The cast forearm of a collaborative robot has a flat cheek on each side, 63 mm from its axis, with a belt drive on one and wiring on the other; both need closing, with 100 covers a year. Distances run along the forearm from its rear joint. The casting is round and 122 mm across at the start. From 126 mm on it is 116 mm deep, and its outline should continue to 83 mm from the axis with 42 mm corners. It ends in a half round of 58 mm radius about the wrist's axis, at 280 mm. Each cheek has M3 threads at 104 mm, 30 mm to either side of the middle, and at 228 mm, 43 mm to either side. The belt's motor shaft stands out to 78 mm from the axis, at 145 mm. People may touch or bump the arm, so edges and screw heads must not stand out.

The cover continues the casting's surface, so its shape is curved in two directions and closed round the end. At 100 a year a mould isn't worth making, so it is printed in PA12 powder, which needs no supports inside the shell, and then painted.

A 2.5 mm wall puts the inner face at 80.5 mm, which clears the motor shaft by 2.5 mm. The cheeks' threads are symmetrical, so one shape fits either side when turned half round about the forearm.

Four bosses, 11 mm across, run from the outer wall down to the cheek, so the screws clamp solid material and don't pull the shell in. Their heads sit at the bottom of 6.6 mm wells, 5 mm above the cheek. At 228 mm the surface curves away, and the wells are only 2.1 mm deep on their outer side: a cap head, 3 mm high, would stand 0.9 mm over the rim, where a hand can catch on it. So the screws have button heads, which are 1.65 mm high and stay 0.4 mm below the rim.

Toward the rear joint the outline sinks into the cheek plane, and the cover would run out to a feather edge. It is cut off square at 45 mm, while there is still some thickness. The cut alone would leave a sharp edge about 1.2 mm high on the cheek, so the edge is rounded to a radius of 1 mm. It runs out to nothing on both sides, so the rounding is made round the forearm's whole outline, before the cover is cut off at the cheek.

The part in CadQuery (millimetres):

```python
"""Forearm cover. Cut from the forearm's skin beyond a cheek; the same cover serves both sides."""

import cadquery as cq

CLEAR = {3: 3.4, 4: 4.5, 5: 5.5, 6: 6.6, 8: 9, 10: 11}
FOREARM = 280
COVER_WALL = 2.5
COVER_SEAT = 5  # for M3 button heads; cap heads would stand out of the wells at 228
FOREARM_ROWS = [(0, 122, 122, 60.5), (22, 122, 122, 60.5), (48, 121, 130, 57), (74, 119, 148, 50), (100, 117, 162, 44), (126, 116, 166, 42)]  # place, height, width, corner
CHEEK = 63
COVER_TIP = 45
TIP_R = 1  # rounds the tip's edge, which stands on the cheek
FOREARM_SCREWS = [(x, z) for x in (-30, 30) for z in (104,)] + [(x, z) for x in (-43, 43) for z in (228,)]


def rounded_section(z, high, wide, corner):
    """The outline of a rounded rectangle at height z."""
    x, y = high / 2, wide / 2
    return (
        cq.Workplane("XY", origin=(0, 0, z))
        .moveTo(x, corner - y)
        .lineTo(x, y - corner)
        .tangentArcPoint((x - corner, y), relative=False)
        .lineTo(corner - x, y)
        .tangentArcPoint((-x, y - corner), relative=False)
        .lineTo(-x, corner - y)
        .tangentArcPoint((corner - x, -y), relative=False)
        .lineTo(x - corner, -y)
        .tangentArcPoint((x, corner - y), relative=False)
        .close()
        .val()
    )


def forearm_skin(inset=0):
    """Round at the rear joint, swelling to a full section, and closed by a barrel about the wrist's axis."""
    start, high, wide, corner = FOREARM_ROWS[-1]
    sections = [
        rounded_section(z, h - 2 * inset, w - 2 * inset, r - inset)
        for z, h, w, r in FOREARM_ROWS
    ]
    skin = (
        cq.Workplane("XY")
        .newObject([cq.Solid.makeLoft(sections)])
        .faces(">Z")
        .wires()
        .toPending()
        .extrude(FOREARM - start)
    )
    half = high / 2 - inset
    half_section = (
        cq.Sketch()
        .push([(-half / 2, 0)])
        .rect(half, wide - 2 * inset)
        .reset()
        .vertices("<X")
        .fillet(corner - inset)
    )
    barrel = (
        cq.Workplane("XY", origin=(0, 0, FOREARM))
        .placeSketch(half_section)
        .revolve(180, (0, 0, 0), (0, 1, 0))
    )
    return skin.union(barrel)


def cheek_plane(out=0):
    """On the drive cheek, or out from it; the normal points outward, and local x runs along the forearm."""
    return cq.Workplane("ZX", origin=(0, CHEEK + out, 0))


screws = [(z, x) for x, z in FOREARM_SCREWS]

cover = (
    forearm_skin()
    .cut(cq.Workplane("XY").box(400, 400, 2 * COVER_TIP))  # no feather edge
    .faces("<Z")
    .edges()
    .fillet(TIP_R)  # all round, before the cheek's cut
)

posts = cheek_plane().pushPoints(screws).circle(5.5).extrude(25, both=True)
cover = cover.cut(forearm_skin(COVER_WALL).cut(posts))

beyond_cheek = cq.Workplane("XY", origin=(0, CHEEK, 0)).box(400, 400, 1000, centered=(True, False, True))
cover = (
    cover.intersect(beyond_cheek)
    .copyWorkplane(cheek_plane(25))
    .pushPoints(screws)
    .cboreHole(CLEAR[3], 2 * 3.3, 25 - COVER_SEAT)
)

result = cover
```
